The rotor core of a servo motor is 175 mm long and carries eight poles of flat magnets. One sheet must serve the whole core.
- Magnets: three tiles a pole, 12.5 degrees apart, each 11 mm wide. Their undersides lie 51 mm from the axis on 0.05 mm of glue.
- They stand in seven rows of 25 mm, and each row is turned 5/7 degree further than the last.
- Shaft: 50 mm, with one straight key, 6 mm wide, whose top is 27.5 mm from the axis. Peak torque 140 Nm. Sections are pressed on cold.
- The sheet must come out of the 112 mm waste disc of the stator's sheet, 0.5 mm thick.
- The axis starts and stops often, so inertia counts.
- 343 a motor, with 0.01 mm of coat and glue to each sheet; 1,029,000 a year.

The catch is a straight key under rows that are each turned a little. I stamp the sheet in M400-50A with seven notches round the bore, 45 5/7 degrees apart. Each packet of 49 sheets goes on by the next notch: it moves on one pole and gains 5/7 degree. One pole on, north would fall in line with south, so every second packet gets its tiles with north and south swapped against the notches. The place without an eighth notch marks the first.

The notches are 6.06 mm wide and reach 27.8 mm, so the key clears by 0.3 mm on top. The bore is 49.94 mm, a press fit on the shaft.

Flat facets 50.95 mm from the axis take the tiles and their glue. Ribs 1.5 mm high between the poles locate each set of three. The outline is 105.5 mm across and fits the waste disc.

A rounded triangular window under each pole takes out mass. It points outward and leaves about 4.8 mm of steel under the middle tile, where the flux parts to both sides.

The part in CadQuery (millimetres):

```python
"""Rotor lamination."""

import math
import cadquery as cq

STACK = 175
SHEET = 0.5
SLOTS = 36
POLES, ACROSS, TILE_ANGLE, TILE_R = 8, 3, 12.5, 51
TILE_L = 25
BOND = 0.05
FACET = TILE_R - BOND
ROWS = STACK // TILE_L
STAGGER = 360 / math.lcm(SLOTS, POLES) / ROWS  # from row to row; together the rows span one period of the cogging, and cancel it
CORE_SEAT = 50
CORE_FIT = 0.06
WINDOW_FROM, WINDOW_TO, WINDOW_W, WINDOW_CORNER = 30, 49, 20, 2.5
KEY_W = 6
NOTCH_H = 2.8
NOTCH_PLAY = 0.06


def tan(degrees):
    return math.tan(math.radians(degrees))


def polar(r, degrees):
    return r * math.cos(math.radians(degrees)), r * math.sin(math.radians(degrees))


def turned(point, degrees):
    return polar(math.hypot(*point), degrees + math.degrees(math.atan2(point[1], point[0])))


def row_turn(row):
    """How far a row of tiles is turned, with the packet of sheets under it."""
    return (row - (ROWS - 1) / 2) * STAGGER + 180 / POLES


def packet_turn(row):
    """Each packet also goes on one pole further round, by the next notch."""
    return row_turn(row) + row * 360 / POLES


def rotor_outline(out=0.0):
    """Three facets for the tiles of each pole, and a low rib between the poles."""
    r, flank, last = FACET + out, FACET * tan(TILE_ANGLE / 2) - out, TILE_ANGLE * (ACROSS - 1) / 2
    ridges = [turned((r, r * tan(TILE_ANGLE / 2)), TILE_ANGLE * k - last) for k in range(ACROSS - 1)]
    pole = [turned((r + 1.5, -flank), -last), turned((r, -flank), -last), *ridges, turned((r, flank), last), turned((r + 1.5, flank), last)]
    return [turned(p, 360 / POLES * k) for k in range(POLES) for p in pole]


WINDOW_OUTLINE = [(WINDOW_FROM, -WINDOW_W / 2), (WINDOW_TO, 0), (WINDOW_FROM, WINDOW_W / 2)]

window = cq.Workplane("XY").polyline(WINDOW_OUTLINE).close().extrude(SHEET).edges("|Z").fillet(WINDOW_CORNER)
notch = (
    cq.Workplane("XY")
    .center(0, CORE_SEAT / 2)
    .rect(KEY_W + NOTCH_PLAY, 2 * NOTCH_H)
    .extrude(SHEET)
    .edges("|Z")
    .fillet(0.25)
)

lamination = (
    cq.Workplane("XY")
    .polyline(rotor_outline())
    .close()
    .moveTo(0, 0)
    .circle((CORE_SEAT - CORE_FIT) / 2)
    .extrude(SHEET)
)
# a notch for each packet, between the windows; the gap in their row marks the first
for row in range(ROWS):
    lamination = lamination.cut(notch.rotate((0, 0, 0), (0, 0, 1), -packet_turn(row)))
for k in range(POLES):
    lamination = lamination.cut(window.rotate((0, 0, 0), (0, 0, 1), 360 / POLES * k))

result = lamination
```
